Main body of a scroll vacuum pump; its front half is under vacuum. Distances run back from the front joint, angles from the right, seen from ahead.

- Front: scroll on a 200 mm register; M6 screws at 52, 128, 232, 308° and 5 mm dowel at 180°, radius 111 mm. Behind, a 190 mm disc orbits by 4 mm.
- 122–150 mm: two steel bearings, 62 mm outside, side load 2,000 N; retaining ring, four M4 from 45°, radius 35.5 mm.
- 146 mm: bellows flange, 130 mm; six M5 from 0°, 4 mm dowel at 90°, radius 46 mm.
- 184–234 mm: steel stator, 124.1 mm, 4.1 N m. 283 mm: end cover.
- Top: M27 × 1.5 inlet, 82 mm back, 50 mm left, 91 mm above axis; M8 eye, 123 mm back, lifting 30 kg.
- Below: 225 × 204 mm controller, air-cooled.
- 80 °C, oxygen, damp; no oil. 4,000 a year.

Scroll, bearings and stator must share one axis, so one A356 casting carries all three and their seats are turned on that axis. The orbiting disc sweeps 190 + 2 × 4 = 198 mm. The room round it is 208 mm across, wider than the 200 mm register in front, so a sand core forms it within the gravity die. The side fins lie along the die's pull, with 1.2° of draft.

Warm aluminium outgrows steel. Over 60 K the bearing seat gains 62 × 0.000011 × 60 = 0.041 mm on the rings, so it is made 0.045 mm tight. The stator bore gains 0.08 mm and is 0.1 mm tight, with a set screw as a second hold. The bearing seat is 27.85 mm deep for 28 mm of bearings, so the retaining ring clamps them.

The base is hollow and open below for the controller. Six 8 mm slots in each end wall let cooling air through.

CAD program (CadQuery, mm):

```python
"""Housing."""

import cadquery as cq
from math import cos, radians, sin, tan

AXIS_Z = 156  # the shaft above the floor; x = 0 is the joint between housing and fixed scroll
DRAFT, STOCK, END_STOCK = 1.2, 2, 4
HUB_D = 80
REGISTER_D = 200
LEAD_IN = 1
BOLT_R, BOLT_ANGLES, DOWEL_ANGLE = 111, (52, 128, 232, 308), 180
PORT_M = 27
FINE = 1.5
PORT_L = 11
FITTING_D = 37
GLAND_OVER = 5
GLAND_H = 1.5
INLET = (-82, -50, 91)
EYE = (-123, 0, 103)
MAIN = (35, 62, 14)
PAIR, NIP = 2 * MAIN[2], 0.15  # the outer rings stand proud of their seats, so that the retainers clamp them
SHOULDER_D = MAIN[1] - 8  # the bore of what bears on an outer ring
MAIN_X = -122
BULKHEAD_X = -146
MOTOR_X = -184
REAR_X = -283
PIN_TIGHT = 0.02
PAIR_TIGHT = 0.045
PAIR_SEAT = MAIN[1] - PAIR_TIGHT  # the load turns with the shaft, so the outer rings are tight; the inner ones slip on and are clamped
RETAINER_R = 35.5
BELLOWS_R = 46
RETAINER_ANGLES, BELLOWS_ANGLES, BELLOWS_DOWEL = range(45, 360, 90), range(0, 360, 60), 90
STATOR_D = 124
LEAD_X = MOTOR_X + 10
LOCK_X = -198
BARREL_R, MOUTH_R, SEAT_R, FIN_PITCH, FIN_T = 70, 122.5, 66, 17.6, 3.2
FIN_X = (REAR_X - END_STOCK, -210, -140, -80, -6)
FIN_TIPS = {4: (83, 70, 81, 91, 93), 3: (98, 85, 99, 108, 106), 2: (107, 95, 107, 115, 113), 1: (111, 99, 112, 119, 117),
            0: (113, 100, 114, 120, 118), -1: (111, 99, 112, 119, 117), -2: (107, 95, 107, 115, 113)}
LOW_FIN = [(-244, 78), (-212, 75), (-188, 87), (-140, 96), (-80, 106), (-6, 105)]
COVER_SCREWS = [(0, 82), (-84, -62), (84, -62)]
SOLE, PAD_TOP, LINTEL, EAVES, BASE_X, BASE_L, BASE_W = -150, -138, -92, -72, -120, 200, 220
BASE_REAR, WINDOW_X, WINDOW_W, FAN_LEAD = -241, -122, 150, (-43, -127)
AIR_SLOTS, AIR_W, AIR_TOP, END_WALLS = range(-28, 43, 14), 8, -122, [(-12, 6), (-247, -228)]  # they lead the fan's air through the controller
FIELD, BOLT_SLOT, FIELD_Z = (-204, 42, 124, 36), (122, 72, 28, 9), 4 * FIN_PITCH + 1.4  # x, y, length, width
FEET = [(BASE_X + i * 109, j * 88) for i in (-1, 1) for j in (-1, 1)]
EARTH_POINT = (-228, -101)  # for a second earth wire, on the near rear foot pad
TRAY_Z = 17
PANEL_Y = -106
PANEL_T = 2.5
PANEL_W, LEDGE = WINDOW_W + 6, 2.2  # the panel's ends stand in grooves, and its top before a ledge
TRAY_SCREWS = [(BASE_X + i * 85, j * 89) for i in (-1, 1) for j in (-1, 1)]
BODY_EARTH = (-222, -10, AXIS_Z + LINTEL)


def polar(r, angle):
    return r * cos(radians(angle)), r * sin(radians(angle))


def rod(plane, d, z0, z1, points):
    """Rounds from z0 to z1 along the plane's normal, one at each point."""
    return cq.Workplane(plane).workplane(offset=min(z0, z1)).pushPoints(points).circle(d / 2).extrude(abs(z1 - z0))


def lead_in(d, x, way):
    """The chamfer of a bore that starts at x and runs that way."""
    return cq.Solid.makeCone(d / 2 + LEAD_IN, d / 2, LEAD_IN, cq.Vector(x, 0, 0), cq.Vector(way, 0, 0))


def rounded(points, radius=0):
    outline = cq.Sketch().polygon([*points, points[0]])
    return outline.vertices().fillet(radius) if radius else outline


def drawn(outline, half, draft=DRAFT, radius=0):
    """An outline in the housing's parting plane, drawn to both sides with draft."""
    return (
        cq.Workplane("XZ")
        .placeSketch(rounded(outline, radius))
        .extrude(half, taper=draft)
        .mirror("XZ", union=True)
    )


def recess(mouth, width, height, depth, draft, radius=0):
    """A rectangular pocket sunk from its mouth; width and height are those of its bottom."""
    flare = depth * tan(radians(draft))
    outline = cq.Sketch().rect(width + 2 * flare, height + 2 * flare)
    if radius:
        outline = outline.vertices().fillet(radius + flare)
    return mouth.placeSketch(outline).extrude(depth, taper=draft)


def fin(k, tips):
    """A fin on both sides: its plan cut from a tapered plate, with the free edge rounded."""
    wide = max(y for _, y in tips) + 1
    root = FIN_T / 2 + wide * tan(radians(DRAFT))
    return (
        cq.Workplane("XY", origin=(0, 0, -6))
        .moveTo(*tips[0])
        .spline(tips[1:], includeCurrent=True)
        .lineTo(tips[-1][0], 0)
        .lineTo(tips[0][0], 0)
        .close()
        .extrude(12)
        .intersect(drawn([(-300, -root), (10, -root), (10, root), (-300, root)], wide + 2))
        .edges("not %LINE")
        .fillet(1.4)
        .translate((0, 0, k * FIN_PITCH))
        .mirror("XZ", union=True)
    )


def along_x(points, radius, x0, x1):
    return cq.Workplane("YZ", origin=(x0, 0, 0)).placeSketch(rounded(points, radius)).extrude(x1 - x0)


def housing_shell():
    return (
        cq.Workplane("XZ")
        .moveTo(END_STOCK, MOUTH_R)
        .threePointArc((-80, 99), (-160, BARREL_R))
        .lineTo(REAR_X - END_STOCK, BARREL_R)
        .lineTo(REAR_X - END_STOCK, 0)
        .lineTo(END_STOCK, 0)
        .close()
        .revolve(360, (0, 0, 0), (1, 0, 0))
    )


def controller_room():
    """The hollow of the base, open below, with a pillar in each corner"""
    low = SOLE - 30
    plan = (
        cq.Sketch()
        .rect(BASE_L - 11, BASE_W - 22)
        .rarray(BASE_L - 11, BASE_W - 22, 2, 2)
        .rect(30, 32, mode="s")
    )
    room = (
        cq.Workplane("XY", origin=(BASE_X, 0, low))
        .placeSketch(plan)
        .extrude(125, taper=1.5)
        .intersect(along_x([(-120, low - 9), (120, low - 9), (120, EAVES - 7), (0, EAVES + 8), (-120, EAVES - 7)], 3, -250, 0))
        .union(cq.Workplane("XY", origin=(BASE_X, 0, low)).rect(BASE_L + 30, 110).extrude(LINTEL - low, taper=1.5))
    )
    for y, top, size in ((PANEL_T / 2, LINTEL, (PANEL_W + 1.2, PANEL_T + 1)), (9, LINTEL - LEDGE, (WINDOW_W, 16))):
        room = room.union(recess(cq.Workplane("XY", origin=(WINDOW_X, PANEL_Y + y, low)), *size, top - low, 0.6))
    return room.cut(housing_shell())


def housing_base():
    half, left, right, low = BASE_W / 2, BASE_X - BASE_L / 2 - 2, BASE_X + BASE_L / 2 + 2, SOLE - 4
    plan = rounded([(BASE_REAR, 0), (left - 16, -half), (END_STOCK, -half), (END_STOCK, half), (left - 16, half)], 16)
    # a groove under each eave
    groove = recess(cq.Workplane("ZX", origin=(-113, -half - 1, LINTEL + 9.5)), 10, 210, 7, 6, radius=2)
    window = recess(cq.Workplane("ZX", origin=(WINDOW_X, PANEL_Y - 17, LINTEL - 40)), 80, WINDOW_W, 17, DRAFT)
    return (
        drawn([(left - 20, low), (4, low), (4, PAD_TOP + 2), (left - 20, PAD_TOP + 2)], half)
        .intersect(cq.Workplane("XY", origin=(0, 0, low)).placeSketch(plan).extrude(30))
        .union(drawn([(left, low), (right, low), (right, LINTEL - 2), (4, LINTEL - 2), (4, 0), (left, 0)], half, radius=3))
        .union(drawn([(BASE_REAR, low), (3, low), (3, EAVES), (left + 8, EAVES + 14), (BASE_REAR, EAVES - 12)], 60))
        .intersect(along_x([(-130, -200), (130, -200), (130, EAVES - 2), (0, EAVES + 14), (-130, EAVES - 2)], 3, -250, END_STOCK))
        .cut(groove)
        .cut(groove.mirror("XZ"))
        .cut(window)
    )


def housing_outside():
    """The casting's outer form, with stock on the faces that are machined."""
    rear = REAR_X - END_STOCK
    body = housing_shell().union(housing_base())
    for k, tips in FIN_TIPS.items():
        body = body.union(fin(k, list(zip(FIN_X, tips))))
    body = body.union(fin(-3, LOW_FIN))

    ear = along_x([(-95, -20), (-95, -73), (0, -75.5), (95, -73), (95, -20)], 11, rear, -230)
    for x0, x1 in ((rear - 4, -269), (-251, -237)):
        body = body.union(ear.intersect(drawn([(x0, -80), (x1, -80), (x1, -34), (x0, -34)], 96)))
    body = body.union(drawn([(-275, -71.5), (-245, -71.5), (-245, -64), (-275, -64)], 76))
    body = body.union(
        along_x([(-17, 50), (17, 50), (17, 94), (0, 96), (-17, 94)], 11, rear, -230)
        .intersect(drawn([(rear - 20, 60), (-235, 60), (-243, 98.5), (rear - 20, 98.5)], 18, 8, 9))
    )

    eye_boss = (
        cq.Workplane("XZ", origin=(EYE[0], 0, 0))
        .moveTo(11.5, EYE[2] + STOCK)
        .threePointArc((20, 86), (42, 68))
        .lineTo(0, 60)
        .lineTo(0, EYE[2] + STOCK + 0.5)
        .close()
        .revolve(360, (0, 0, 0), (0, 1, 0))
    )
    inlet_boss = (
        cq.Workplane("XY", origin=(*INLET[:2], 4 * FIN_PITCH))
        .moveTo(*polar(22, 184))
        .threePointArc((0, -22), polar(22, -4))
        .lineTo(25.5, -INLET[1])
        .lineTo(-25.5, -INLET[1])
        .close()
        .extrude(30)
        .intersect(drawn([(-120, 0), (-40, 0), (-40, INLET[2] + 3), (-120, INLET[2] + 3)], 80))
    )
    return body.union(eye_boss).union(inlet_boss)


def housing_inside():
    """Vacuum room, bearing hub and motor room"""
    register, seat, stator, hub = REGISTER_D / 2, PAIR_SEAT / 2, STATOR_D / 2, HUB_D / 2
    floor, nose, shoulder, back = BULKHEAD_X, MAIN_X - NIP, MAIN_X - PAIR, BULKHEAD_X - 10
    return (
        cq.Workplane("ZX")
        .polyline([
            (0, 30), (register, 30), (register, -6), (104, -10), (104, -36), (91, -80), (71, -141), (SEAT_R, BULKHEAD_X + 3), (SEAT_R, floor),
            (hub, floor), (hub, nose), (seat, nose), (seat, shoulder), (SHOULDER_D / 2, shoulder), (SHOULDER_D / 2, back), (58, back),
            (58, MOTOR_X), (stator, MOTOR_X), (stator, REAR_X - 30), (0, REAR_X - 30)])
        .close()
        .revolve(360, (0, 0, 0), (0, 1, 0))
        .cut(rod("XY", 40, INLET[2] - 19, INLET[2] + 9, [INLET[:2]]))
    )


body = (
    housing_outside()
    .cut(housing_inside())
    .cut(controller_room())
    .intersect(cq.Workplane("XY", origin=(REAR_X, -150, SOLE)).box(-REAR_X, 300, 150 - SOLE, centered=False))
)

# holes along the shaft
for d, x0, x1, points in (
    (6, -15, 0, [polar(BOLT_R, a) for a in BOLT_ANGLES]),
    (5 - PIN_TIGHT, -10, 0, [polar(BOLT_R, DOWEL_ANGLE)]),
    (4, MAIN_X - 9, MAIN_X, [polar(RETAINER_R, a) for a in RETAINER_ANGLES]),
    (5, BULKHEAD_X - 13, BULKHEAD_X, [polar(BELLOWS_R, a) for a in BELLOWS_ANGLES]),
    (4 - PIN_TIGHT, BULKHEAD_X - 7, BULKHEAD_X, [polar(BELLOWS_R, BELLOWS_DOWEL)]),
    (6, REAR_X, REAR_X + 15, COVER_SCREWS),
    (12, -10, 0, [FAN_LEAD]),
):
    body = body.cut(rod("YZ", d, x0, x1, points))
for d, x, way in ((REGISTER_D, 0, -1), (PAIR_SEAT, MAIN_X - NIP, -1), (STATOR_D, REAR_X, 1)):
    body = body.cut(lead_in(d, x, way))

# upright holes; the inlet is a tapped port with the gland of its O-ring
for d, z0, z1, points in (
    (FITTING_D + 2, INLET[2], INLET[2] + 15, [INLET[:2]]),
    (PORT_M + GLAND_OVER, INLET[2] - GLAND_H, INLET[2], [INLET[:2]]),
    (PORT_M, INLET[2] - PORT_L - 2, INLET[2], [INLET[:2]]),
    (PORT_M - FINE, INLET[2] - 36, INLET[2], [INLET[:2]]),
    (30, EYE[2], EYE[2] + 5, [EYE[:2]]),
    (8, EYE[2] - 16, EYE[2], [EYE[:2]]),
    (14, -80, -50, [(LEAD_X, 0)]),
    (4, SOLE, PAD_TOP + 3, [*FEET, EARTH_POINT]),
    (4, SOLE, TRAY_Z - AXIS_Z + 11, TRAY_SCREWS),
    (6, -BARREL_R - 1, 1 - STATOR_D / 2, [(LOCK_X, 0)]),
    (4, LINTEL, LINTEL + 9, [BODY_EARTH[:2]]),
):
    body = body.cut(rod("XY", d, z0, z1, points))

for x0, x1 in END_WALLS:
    body = body.cut(
        cq.Workplane("XY", origin=((x0 + x1) / 2, 0, SOLE))
        .pushPoints([(0, y) for y in AIR_SLOTS])
        .rect(x1 - x0, AIR_W)
        .extrude(AIR_TOP - SOLE)
    )

# seat of the tray
body = body.cut(
    cq.Workplane("XY", origin=(BASE_X, 0, SOLE))
    .rect(BASE_L - 11, BASE_W - 22)
    .extrude(TRAY_Z - AXIS_Z - SOLE)
    .edges("|Z")
    .fillet(6)
)

# slots for M8 hold-down bolts
body = body.cut(
    cq.Workplane("XY", origin=(BASE_X, 0, SOLE))
    .rarray(2 * BOLT_SLOT[0], 2 * BOLT_SLOT[1], 2, 2)
    .slot2D(*BOLT_SLOT[2:])
    .extrude(PAD_TOP - SOLE + 3)
)

# name fields in the top fins
body = body.cut(
    cq.Workplane("XY", origin=(FIELD[0], 0, FIELD_Z))
    .pushPoints([(0, -FIELD[1]), (0, FIELD[1])])
    .slot2D(*FIELD[2:])
    .extrude(4)
)

result = body
```
